Background: a driverless truck carries its front bumper as one bolted unit, which fitters remove from above. The truck's front wall needs something for it to sit on.

Datum: middle of the wall's outer face, x across, y forward.

- The wall is 8 mm weldable steel, upright. Seen from above it curves back with a radius of 1,780 mm to x = 248 each side, runs straight to 260, then turns with a radius of 170.
- The bumper's 4 mm plate lies flat on top, its rear edge 2 mm from the wall all along. Its four M8 screws come from above at (±110, 19.3) and (±330, -16.7).
- No one can hold a nut underneath.
- Load: 600 N downward, 100 mm ahead of the wall (a 20 kg unit with 3 g of shock).
- Keep within x = ±390 and 90 mm of the wall; posts and a scanner stand beyond.
- Painted with the body; 150 a year.

Since nobody can reach a nut, the ledge itself must hold the threads. I make it 12 mm thick, which gives M8 one and a half diameters of thread.

It is a single band of S235, laser-cut flat. Its inner edge follows the wall's curve exactly, so it can be welded along its whole length without bending or packing. The outer edge runs parallel, 45 mm out. That puts the screws 23 to 25 mm from the wall, with room for the weld behind them and at least 16 mm of plate in front of the holes. It is welded along both faces, because the load pulls the band's top away from the wall and would bend a single fillet underneath open at its root. Underneath runs a 5 mm fillet. On top a fillet would hold up the bumper's plate, which reaches to 2 mm from the wall, so the band's upper inner edge is ground to a 5 mm bevel, which the weld fills and which is dressed flush. The load's 60 N m, on two welds at least 9 mm apart, puts 6.7 kN on each; on some 740 mm of weld with a 3 mm throat that makes about 3 N/mm², which is little for S235.

If the bumper levers on the ledge's outer edge and only the middle two screws hold, each sees about 0.7 kN, which is little for M8. The band ends at x = ±355, past the outer screws and clear of the posts. The threads are masked when the body is coated.

The model, in build123d:

```python
"""Bumper ledge. Its top is z = 0 and y runs backward; the middle of the wall's outer face is at y = -680.7."""

import math
from build123d import *

SIDES = (-1, 1)
HALF = 425  # half the body's width
SHELL_REAR = 15
FLANK_Y = -425  # the flank turns in here
FLANK_ANGLE = 12
FLANK_R = 900
FLANK_L = 225
CORNER_R = 170
BOW_ANGLE = 8
BOW_R = 1780
LEDGE_T = 12
BUMPER_BOLTS = [(s * x, y) for s in SIDES for x, y in ((110, -700), (330, -664))]


def sin(a):
    return math.sin(math.radians(a))


def cos(a):
    return math.cos(math.radians(a))


def tan(a):
    return math.tan(math.radians(a))


def corners(points, closed):
    """Each corner (u, v[, radius]) with the ways in and out."""
    for k, p in enumerate(points):
        here = Vector(*p[:2])
        come = (here - Vector(*points[k - 1][:2])).normalized()
        go = (Vector(*points[(k + 1) % len(points)][:2]) - here).normalized()
        if not closed and k in (0, len(points) - 1):
            come = go = come if k else go
        yield here, come, go, p[2] if len(p) > 2 else 0


def path(points, closed=True):
    """Lines through the corners, each rounded by its radius."""
    runs = []
    for here, come, go, r in corners(points, closed):
        turn = come.get_angle(go) / 2
        reach = r * tan(turn)
        runs.append((here - come * reach, here + (go - come).normalized() * r * (1 / cos(turn) - 1), here + go * reach) if reach > 1e-6 else (here,))
    edges = []
    for k, run in enumerate(runs):
        if len(run) > 1:
            edges.append(Edge.make_three_point_arc(*run))
        after = runs[(k + 1) % len(runs)][0]
        if (closed or k < len(runs) - 1) and (after - run[-1]).length > 1e-6:
            edges.append(Edge.make_line(run[-1], after))
    return Wire(edges)


def inset(points, by, closed=True):
    """The same outline moved to its left: inward, if it runs anticlockwise."""
    moved = []
    for here, come, go, r in corners(points, closed):
        p = here + Vector(0, 0, 1).cross(come + go) * (by / (1 + come.dot(go)))
        moved.append((p.X, p.Y, r and r - math.copysign(1, come.cross(go).Z) * by))
    return moved


def slab(points, low, high, plane=Plane.XY, mode=Mode.ADD, taper=0):
    """Extrudes an outline between two offsets of a plane."""
    face = Face(path(points))
    face = face if face.normal_at().Z > 0 else -face
    return extrude(plane.offset(low) * face, high - low, taper=taper, mode=mode)


def block(xs, ys, zs, r=0, mode=Mode.ADD):
    """A box between limits, its upright edges rounded by r."""
    (x0, x1), (y0, y1), zs = sorted(xs), sorted(ys), sorted(zs)
    return slab([(x0, y0, r), (x1, y0, r), (x1, y1, r), (x0, y1, r)], *zs, mode=mode)


def rounds(d, places, low, high, plane=Plane.XY, mode=Mode.ADD):
    """Round bosses at places of a plane, between two of its offsets."""
    with Locations(*[plane.location * Pos(*p, (low + high) / 2) for p in places]):
        Cylinder(d / 2, abs(high - low), mode=mode)


def bores(d, places, low, high, plane=Plane.XY):
    rounds(d, places, low, high, plane, Mode.SUBTRACT)


def span(size, middle=0):
    return middle - size / 2, middle + size / 2


CORNER = (HALF - FLANK_L * sin(FLANK_ANGLE), FLANK_Y - FLANK_L * cos(FLANK_ANGLE))
BOW_Y = CORNER[1] - CORNER[0] * tan(BOW_ANGLE)


def plan(rear=SHELL_REAR, by=0):
    """The body seen from above, anticlockwise from the left rear."""
    right = [(*CORNER, CORNER_R), (HALF, FLANK_Y, FLANK_R), (HALF, rear)]
    return inset([*((-p[0], *p[1:]) for p in reversed(right)), (0, BOW_Y, BOW_R), *right], by, False)


with BuildPart() as ledge:
    slab(plan(by=-45), -LEDGE_T, 0)
    slab(plan(), -LEDGE_T, 0, mode=Mode.SUBTRACT)
    block(span(710), (-800, -560), (-LEDGE_T, 0), mode=Mode.INTERSECT)
    bores(8, BUMPER_BOLTS, -LEDGE_T, 0)

result = ledge.part
```
